Roof of a folding quadcopter; 100,000 a year. Origin: tail end, centreline, seam; y forward, z up, mm.

- Lower shell: rim 128 long, 39 to 59 wide, shoulders to x ±52.7 and ±39. Screws of 1.7 come from below at (±22.5, 17.8) and (±23.4, 60), and through hollow posts, 6.0 across, bored 3.9 × 5.4 deep, at (±45.2, 12.3), top z 4.8, and (±31.5, 99), top z 12.5. Tabs 1.5 high, at y 30, 53 and 83, stand 0.2 inside the roof's side walls and locate it. The shells shrink unequally.
- An arm 6.4 wide turns on each post. Rear: hub 12 across, top z 3.0, with a core 8.6 across, top z 4.0, folded forward, opening 130° outward. Front: top z 11.7, folded back, opening 135° outward. The roof stops both ends. Each lifts 0.87 N, 66 out.
- Sensor head at (0, 78): clips at x ±12.75, 6 wide, catch under z 10.9. Its plug stands 2.9 forward of its middle, in a shroud 10.3 × 4.3 that reaches down to z 11.3. Its socket board hangs below on screws of 1.4 at (±7.8, 80.9). It must not fit reversed.
- Button, 7.6 across, at (0, 102).
- Tray inside, top z 1.3. Its tail has no screws; the roof holds it down at (±12.5, 8.5).
- Nose lens, 33 × 7.7.

Must survive 1 m falls.

The roof joins everything above the seam and takes the blows of four arms, so I mould it in PC-ABS, tougher than plain ABS, with 1.1 mm walls. The mould parts at the seam. The rear arms' windows and the lens's have edges that lean, so the two halves shut off there without slides.

Over each post a 3.4 mm boss reaches 5.4 mm down into it and takes the screw. It has 0.5 mm of play in the post, because the shells shrink unequally.

The arms land on the windows' ends. A ring, 15.2 mm outside, backs the rear stops, and two ribs across the tail carry the wide shoulders. A front arm lands on narrow ribs, 0.1 mm proud at the window's top and 0.6 mm at the seam, so the contact is at a known place.

The sensor head sits in a well, whose floor has openings for its clips and its plug. A rib on that floor blocks a head that is turned round. The button's hole is 8.2 mm, with a lead-in from below.

CAD program (FreeCAD, mm):

```python
"""Upper shell. Here z = 0 is the ground under the craft's legs, 32.5 below the seam. The turret is the sensor head."""

import math
import FreeCAD as App
import Part
from FreeCAD import Vector

SIDES = (-1, 1)
WALL = 1.1  # shells and tray
STOUT = 1.3  # ribs, bulkhead and the well's wall
DRAFT, STEEP, SHUT_OFF = 1.0, 0.6, 3  # usual; on deep walls and in bores; at a window's edge, where the mould's halves meet
PLAY = 0.2  # between mouldings that move
LEAD_IN = 0.3  # chamfer on bores and spigots
LARGE_PILOT = 1.35
LARGE_BOSS = 3.8
SMALL_PILOT = 1.1
SMALL_BOSS = 3.2
SHELL_PLAY = 0.5  # round each screw, boss and post that joins the two shells: they shrink unequally over their length
SEAM = 32.5
NOSE = 128
PLAN = [(19.7, 0, 2), (21, 43, 2), (29.6, 48, 2.5), (28, 84, 60), (29.6, 108, 40), (27.6, 122, 6), (13, NOSE, 15)]
ROOF = [  # y, then (x, z) of the ridge, the valley and the wing's edge
    (-2, (15.1, 42.4), (23, 37.6), (30, 37.2)),
    (20, (15.3, 44.6), (23, 40.0), (30, 39.3)),
    (42, (15.5, 46.7), (22, 41.2), (30, 41.0)),
    (64, (15.7, 49.0), (19.5, 46.0), (30, 44.6)),
    (86, (15.7, 52.0), (19.5, 50.6), (30, 48.5)),
    (108, (14.5, 53.2), (19.5, 52.4), (30, 50.8)),
    (130, (11, 45.5), (17, 44.8), (30, 42.5)),
]
CROWN, CREASE, EAVES, EDGE = 0.3, 1.3, 1.5, 0.8
COVE = 0.55  # inside the shells, where a shoulder's wall meets its face
REAR_HINGE = (45.2, 12.3)
FRONT_HINGE = (31.5, 99)
REAR_SHOULDER = [(14, 3, 0), (17.8, 3, 0), (20.9, 8.3, 3), (52.7, 3.8, 7), (52.7, 19.0, 7), (21.3, 23.4, 3), (18, 29, 0), (14, 29, 0)]
FRONT_SHOULDER = [(22, 91.5, 0), (39, 91.5, 7.2), (39, 110.4, 3), (22, 118, 0)]  # in plan, as (x, y, corner radius)
XY = App.Placement()
REAR_TOP = App.Placement(Vector(22, 15, 40.2), App.Rotation(Vector(0, 0, 1), Vector(0.04, -0.06, 1)))
FRONT_TOP = App.Placement(Vector(0, 0, 46.2), App.Rotation())
PANEL_INSET, PANEL_DEEP, PANEL_FROM = 2.2, 0.3, 24  # the sunk panel on a rear shoulder
PIVOT = 6.2
PIVOT_SUNK = 0.8
PIVOT_BOSS, PIVOT_BOSS_LONG = 3.4, 5.4  # the upper shell's screw boss, which reaches down into the post
HUB_R, HUB_PLAY = 6.0, 0.35  # a rear hub's drum fills the end of its shoulder
SLEEVE = 8.6
SOCKET_R = (5.7, 7.6)  # a ring in the upper shell round each rear hub
TAIL_RIBS, TAIL_RIB_FOOT, GUSSET_X, GUSSET_FOOT = (8.5, 22), 38.6, 9.5, 36.6  # carry the rear shoulders across the roof
BUMPER_Y, BUMPER_WIDE, JAMB, JAMB_FROM, WINDOW_R = 85, 3, 1.6, 7, 17  # the front arms' stops, and how far the windows reach
TOUCH = 0.03  # between faces that bear on each other
COVER = 1.4
ARM_ROOT = 3.2
ARMS = {
    "front": dict(hinge=FRONT_HINGE, motor=(40.7, 34), swing=135, sense=1, hub=44.2,
                  under=[(10, 32.7), (52, 36.2)], top=[(12, 44.2), (50, 45.5)]),
    "rear": dict(hinge=REAR_HINGE, motor=(48.3, 78), swing=130, sense=-1, hub=36.5,
                 under=[(35, 27.5), (51, 36.4)], top=[(35, 35.5), (54, 47.5)]),
}
TURRET_Y = 78
FLANGE = (16.2, 12.5, 10)
ROOF_SLOPE = App.Placement(Vector(0, 0, 51), App.Rotation(Vector(0, 0, 1), Vector(0, -0.137, 1)))  # the roof under the flange, about the turret's axis
WELL_HALF, WELL_LONG, WELL_R, WELL_END, WELL_TOP = 13, 10.25, (4, 8), 43.4, 54
WELL_FLOOR, WELL_WINDOW, CLIP_SLOT_X = WELL_END + WALL, (-5.7, 5.7, -1.8, 5.9), 10.9
WELL_KEY_Y, WELL_KEY_HALF, WELL_KEY_TOP = -3.4, 6, 48.6  # turned the wrong way round, the turret's shroud lands on this rib 4.8 short of its seat
CLIP_WIDE = 6
STACKER_Y = 2.9
SOCKET_SCREW = (7.8, STACKER_Y)
SHELL_SCREWS = [(22.5, 17.8), (23.4, 60)]
SHELL_PILOTS = (5.8, 10.2)
TRAY_Z = SEAM + 0.2
TRAY_TOP = TRAY_Z + WALL
TRAY_PEGS = (12.5, 8.5)
BUTTON_Y = 102
BUTTON_D = 7.6
BUTTON_GUIDE = 50.2
BUTTON_PLAY = 0.6
LENS_HALF = 16.5
LENS_TOP = 40.2
LAMP_Y = 121.1


def polar(r, angle, centre=(0, 0)):
    return centre[0] + r * math.cos(math.radians(angle)), centre[1] + r * math.sin(math.radians(angle))


def lean(high, draft=DRAFT):
    return abs(high) * math.tan(math.radians(draft))


def both_sides(half):
    """A closed outline from its right half."""
    return [*half, *((-p[0], *p[1:]) for p in reversed(half))]


def oblong(x0, x1, y0, y1, r=0):
    return [(x0, y0, r), (x1, y0, r), (x1, y1, r), (x0, y1, r)]


def corners(points):
    """Each corner of an outline, with the ways to its neighbours and its radius."""
    spots = [Vector(p[0], p[1], 0) for p in points]
    for k, here in enumerate(spots):
        yield here, (spots[k - 1] - here).normalize(), (spots[(k + 1) % len(spots)] - here).normalize(), (*points[k], 0)[2]


def inset(points, by):
    """An anticlockwise outline with every side moved inward."""
    moved = []
    for here, back, on, r in corners(points):
        left, right = Vector(back.y, -back.x, 0), Vector(-on.y, on.x, 0)
        spot = here + (left + right) * (by / (1 + left.dot(right)))
        moved.append((spot.x, spot.y, r and max(r - math.copysign(1, on.cross(back).z) * by, 0.3)))
    return moved


def outline(points, plane=XY, at=0):
    """A wire of straight sides and round corners, on a plane's offset."""
    runs, edges = [], []
    place = plane * App.Placement(Vector(0, 0, at), App.Rotation())
    for here, back, on, r in corners(points):
        half = back.getAngle(on) / 2
        reach = r / math.tan(half)
        middle = here + (back + on).normalize() * (r / math.sin(half) - r)
        runs.append([place.multVec(p) for p in (here + back * reach, middle, here + on * reach)])
    for run, following in zip(runs, runs[1:] + runs[:1]):
        if (run[0] - run[2]).Length > 1e-6:
            edges.append(Part.Arc(*run).toShape())
        edges.append(Part.LineSegment(run[2], following[0]).toShape())
    return Part.Wire(edges)


def pad(points, start, end, draft=DRAFT, plane=XY):
    """Extrudes an outline from start to end; it narrows by the draft on its way."""
    foot = outline(points, plane, start)
    if draft:
        return Part.makeLoft([foot, outline(inset(points, lean(end - start, draft)), plane, end)], True, True)
    return Part.Face(foot).extrude(plane.Rotation.multVec(Vector(0, 0, end - start)))


def bosses(spots, d, start, end, draft=DRAFT):
    """Round bosses, d across at start and narrower by the draft at end."""
    high, way = abs(end - start), Vector(0, 0, math.copysign(1, end - start))
    return [Part.makeCone(d / 2, d / 2 - lean(high, draft), high, Vector(x, y, start), way) for x, y in spots]


def bores(spots, d, mouth, end, draft=STEEP):
    """Holes with a lead-in."""
    return [*bosses(spots, d, mouth, end, draft),
            *bosses(spots, d + 2 * LEAD_IN, mouth, mouth + math.copysign(1.2 * LEAD_IN, end - mouth), 45)]


def spigots(spots, d, root, tip):
    """Posts with a lead-in."""
    edge = tip - math.copysign(LEAD_IN, tip - root)
    return [*bosses(spots, d, root, edge, STEEP),
            *bosses(spots, d - 2 * lean(edge - root, STEEP), edge, tip, 45)]


def pair(spot):
    return [(side * spot[0], spot[1]) for side in SIDES]


def mirrored(shape):
    return shape.mirror(Vector(0, 0, 0), Vector(1, 0, 0))


ALONG_Y = App.Placement(Vector(0, 0, 0), App.Rotation(Vector(1, 0, 0), 90))  # outlines in (x, z), offsets in -y


def roof_section(y, ridge, valley, edge, wall):
    """One spline across the roof: flat facets that meet in soft creases."""
    brim = (edge[0] + 4, edge[1] + 4 * (edge[1] - valley[1]) / (edge[0] - valley[0]))
    half = [(brim[0], SEAM - 5), brim, valley, ridge]
    line = inset([*half, (0, ridge[1] + CROWN), *((-x, z) for x, z in reversed(half))], wall)
    poles = []
    for here, back, on, _ in list(corners(line))[1:-1]:
        poles += [here + back * CREASE, here, here + on * CREASE] if abs(here.x) > 1 else [here]
    poles = [Vector(p.x, y, p.y) for p in poles[1:-1]]
    spans = len(poles) - 3
    top = Part.BSplineCurve()
    top.buildFromPolesMultsKnots(poles, [4] + [1] * (spans - 1) + [4], [float(k) for k in range(spans + 1)], False, 3)
    foot = [poles[-1], Vector(poles[-1].x, y, SEAM - 5), Vector(poles[0].x, y, SEAM - 5), poles[0]]
    return Part.Wire([top.toShape(), *(Part.LineSegment(a, b).toShape() for a, b in zip(foot, foot[1:]))])


def roof(wall=0):
    sections = [roof_section(*row, wall * (1.15 if row[0] > NOSE else 1)) for row in ROOF]
    return Part.makeLoft(sections, True, False, False, 8)


def rim(part, level):
    """The edges where the upright sides of a body meet its top."""
    top = [f for f in part.Faces if f.CenterOfMass.z > level + 1]
    return max(top, key=lambda f: f.Area).OuterWire.Edges


def above(plane, by):
    """The room above a plane's offset."""
    return Part.makeBox(300, 300, 100, Vector(-150, -150, by)).transformed(plane.toMatrix())


def shoulder(kind, wall=0):
    """The right shoulder above the seam."""
    plan, top = {"rear": (REAR_SHOULDER, REAR_TOP), "front": (FRONT_SHOULDER, FRONT_TOP)}[kind]
    sunk = PANEL_DEEP if kind == "rear" else 0
    body = pad(inset(plan, wall), SEAM - wall, SEAM + 16, 1.5)
    body = body.cut(above(top, -wall - sunk * bool(wall)))
    if wall in (0, WALL):
        face = max(body.Faces, key=lambda f: f.CenterOfMass.z)
        inner = plan[1 if kind == "rear" else 0][0] + 0.5 + wall
        body = body.makeFillet(COVE if wall else EDGE, [e for e in face.Edges if e.CenterOfMass.x > inner])
    if sunk and not wall:
        panel = pad(inset(plan, PANEL_INSET), SEAM, SEAM + 16, 0).common(above(top, -sunk))
        body = body.cut(panel.common(Part.makeBox(100, 100, 100, Vector(PANEL_FROM, -50, 0))))
    return body


def upper_skin(wall=0):
    body = pad(inset(both_sides(PLAN), wall), SEAM - wall, SEAM + 26).common(roof(wall))
    body = body.makeFillet(EAVES - wall, rim(body, SEAM))
    for kind in ARMS:
        right = shoulder(kind, wall)
        body = body.fuse([right, mirrored(right)])
    return body.removeSplitter()


def heading(kind):
    """Where the folded right arm points."""
    (x0, y0), (x1, y1) = ARMS[kind]["hinge"], ARMS[kind]["motor"]
    return math.degrees(math.atan2(y1 - y0, x1 - x0))


def arm_under(kind):
    return ARMS[kind]["under"][0][1]


def arm_top(kind):
    return ARMS[kind]["top"][0][1]


def rounded_box(half_wide, half_long, r):
    return oblong(-half_wide, half_wide, -half_long, half_long, r)


def flank(kind, z):
    """Half the width of an arm's root."""
    return ARM_ROOT - (z - (arm_under(kind) + COVER - 2)) * math.tan(math.radians(STEEP))


def windows(kind, start, end, half, draft=SHUT_OFF):
    """The windows in which a pair of arms swings; their ends are the stops."""
    hinge, swing = ARMS[kind]["hinge"], ARMS[kind]["swing"]
    first = min(heading(kind), heading(kind) + ARMS[kind]["sense"] * swing)
    one, other = polar(half + TOUCH, first - 90, hinge), polar(half + TOUCH, first + swing + 90, hinge)
    right = [one, polar(WINDOW_R, first, one), *(polar(WINDOW_R, first + swing * k / 3, hinge) for k in (1, 2)), polar(WINDOW_R, first + swing, other), other]
    return [pad(points, start, end, draft) for points in both_hands(right)]


def upper_windows(kind):
    foot, lintel = SEAM - 1, arm_top(kind) + 0.3
    return windows(kind, foot, lintel, flank(kind, lintel) + lean(lintel - foot, SHUT_OFF))


def lens_window():
    foot = LENS_HALF + lean(LENS_TOP - SEAM, SHUT_OFF)
    return both_sides([(foot, SEAM, 0), (LENS_HALF, LENS_TOP, 2.5)])


def upper_openings():
    return [*upper_windows("rear"), pad(lens_window(), -LAMP_Y, -NOSE - 2, 0, ALONG_Y)]


def beside_open_arm(u0, u1, v0, v1):
    """An oblong along the open front right arm, on the side of its stop."""
    opened = heading("front") + ARMS["front"]["swing"]
    return [polar(v, opened + 90, polar(u, opened, FRONT_HINGE)) for u, v, _ in oblong(u0, u1, v0, v1)]


def front_windows():
    """Their ends lean."""
    return windows("front", SEAM - 1, arm_top("front") + 0.3, flank("front", SEAM - 1), STEEP)


def about_turret(points):
    return [(x, y + TURRET_Y, r) for x, y, r in points]


def well():
    return both_sides([(WELL_HALF, -WELL_LONG, WELL_R[0]), (WELL_HALF, WELL_LONG, WELL_R[1])])


def turret_socket():
    """The well with its lead-in, and the openings in its floor for the clips and the shroud."""
    room = pad(rounded_box(FLANGE[0], NOSE, 0), WELL_FLOOR, WELL_TOP, 0)
    openings = [pad(about_turret(points), WELL_FLOOR, WELL_END, 0)
                for points in both_hands(oblong(CLIP_SLOT_X, FLANGE[0], -CLIP_WIDE / 2 - 0.5, CLIP_WIDE / 2 + 0.5))]
    openings.append(pad(about_turret(oblong(*WELL_WINDOW, 0.5)), WELL_FLOOR, WELL_END, 0))
    room = room.fuse(openings).removeSplitter()
    room = room.common(pad(about_turret(well()), WELL_TOP, WELL_END - 1, STEEP))
    return room.fuse(pad(inset(well(), -2 * LEAD_IN), 2 * LEAD_IN, -3 * LEAD_IN, 30, TURRET * ROOF_SLOPE)).removeSplitter()


def socket_screws():
    return [(x, y + TURRET_Y) for x, y in pair(SOCKET_SCREW)]


def shell_screws():
    return [spot for right in SHELL_SCREWS for spot in pair(right)]


def post_top(kind):
    return ARMS[kind]["hub"] + PIVOT_SUNK


def post_d(kind, z):
    return PIVOT - 2 * (z - arm_under(kind)) * math.tan(math.radians(STEEP))


def post_web(kind):
    """Where the upper shell's boss stands in the post."""
    return post_top(kind) - PIVOT_BOSS_LONG


def stop_backing(top):
    """A ring backs each rear arm's stops, and a jamb and a bulkhead those of the front arms."""
    drums = bosses(pair(REAR_HINGE), 2 * SOCKET_R[1], SEAM, top, -STEEP)
    hollows = bosses(pair(REAR_HINGE), 2 * SOCKET_R[0], SEAM, top, STEEP)
    backing = [drum.cut(hollow) for drum, hollow in zip(drums, hollows)]
    for y in TAIL_RIBS:
        backing.append(pad(oblong(-PANEL_FROM, PANEL_FROM, y - STOUT / 2, y + STOUT / 2), TAIL_RIB_FOOT, top, -STEEP))
        for points in both_hands(oblong(GUSSET_X, PANEL_FROM, y - 1, y + 1)):
            backing.append(pad(points, GUSSET_FOOT, top, -STEEP))
    for points in both_hands(beside_open_arm(JAMB_FROM, WINDOW_R, ARM_ROOT - 1, ARM_ROOT + JAMB)):
        backing.append(pad(points, SEAM, top, -STEEP))
    for points in both_hands(oblong(WELL_HALF - 2, FRONT_HINGE[0], BUMPER_Y - STOUT / 2, BUMPER_Y + STOUT / 2)):
        backing.append(pad(points, WELL_END, top, -STEEP))
    for points in both_hands(oblong(half_width(BUMPER_Y), FRONT_SHOULDER[1][0], FRONT_SHOULDER[1][1], FRONT_SHOULDER[2][1])):
        backing.append(pad(points, arm_top("front") + 0.3, top, -STEEP))
    return backing


def half_width(y):
    return next(a[0] + (b[0] - a[0]) * (y - a[1]) / (b[1] - a[1]) for a, b in zip(PLAN, PLAN[1:]) if a[1] <= y <= b[1])


def both_hands(points):
    return points, both_sides(points)[len(points):]


TURRET = App.Placement(Vector(0, TURRET_Y, 0), App.Rotation())

high = SEAM + 26
mid_skin = upper_skin(WALL / 2)
shell = upper_skin().cut(upper_skin(WALL))

inside = [
    *stop_backing(high),
    pad(about_turret(inset(well(), -STOUT)), WELL_TOP, WELL_END, STEEP),
    *bosses([(0, BUTTON_Y)], BUTTON_D + BUTTON_PLAY + 2 * WALL, BUTTON_GUIDE, high, -DRAFT),
    *bosses(shell_screws(), LARGE_BOSS, SEAM, high, -STEEP),
    *bosses(pair(TRAY_PEGS), 2, TRAY_TOP + 0.05, high, -DRAFT),  # hold the tray's tail down
]
shell = shell.fuse(inside[0].multiFuse(inside[1:]).removeSplitter().common(mid_skin))

bumpers = both_hands(oblong(half_width(BUMPER_Y) - 0.5, FRONT_HINGE[0], BUMPER_Y - BUMPER_WIDE / 2, BUMPER_Y + BUMPER_WIDE / 2))
shell = shell.fuse([pad(points, SEAM, arm_top("front"), STEEP) for points in bumpers]).removeSplitter()
shell = shell.cut(upper_openings())
shell = shell.cut(front_windows())
shell = shell.cut(bosses(pair(REAR_HINGE), 2 * (HUB_R + HUB_PLAY), SEAM, arm_top("rear") + 0.3, STEEP))

seats = []
for limb in ARMS.values():  # the hubs' seats
    seats += bosses(pair(limb["hinge"]), SLEEVE + 3 * PLAY, limb["hub"] + TOUCH, high, -DRAFT)
shell = shell.fuse([seat.common(mid_skin) for seat in seats]).removeSplitter()

for kind, limb in ARMS.items():
    posts, roof_z = pair(limb["hinge"]), post_top(kind) + 0.1
    shell = shell.cut(bosses(posts, post_d(kind, limb["hub"]) + SHELL_PLAY, limb["hub"], roof_z, STEEP))
    shell = shell.fuse(spigots(posts, PIVOT_BOSS + 2 * lean(PIVOT_BOSS_LONG, STEEP), roof_z, post_web(kind)))
    shell = shell.cut(bores(posts, LARGE_PILOT, post_web(kind), post_top(kind)))

shell = shell.cut(turret_socket())
key = pad(about_turret(oblong(-WELL_KEY_HALF, WELL_KEY_HALF, WELL_KEY_Y - STOUT / 2, WELL_KEY_Y + STOUT / 2)), WELL_FLOOR, WELL_KEY_TOP)
shell = shell.fuse([key, *bosses(socket_screws(), SMALL_BOSS, WELL_FLOOR, WELL_KEY_TOP)]).removeSplitter()
shell = shell.cut(bores(socket_screws(), SMALL_PILOT, WELL_END, WELL_KEY_TOP - WALL))
shell = shell.cut(bores([(0, BUTTON_Y)], BUTTON_D + BUTTON_PLAY, BUTTON_GUIDE, high, -STEEP))
for spot, deep in zip(SHELL_SCREWS, SHELL_PILOTS):
    shell = shell.cut(bores(pair(spot), LARGE_PILOT, SEAM, SEAM + deep))

result = shell.removeSplitter()
Part.show(result)
```
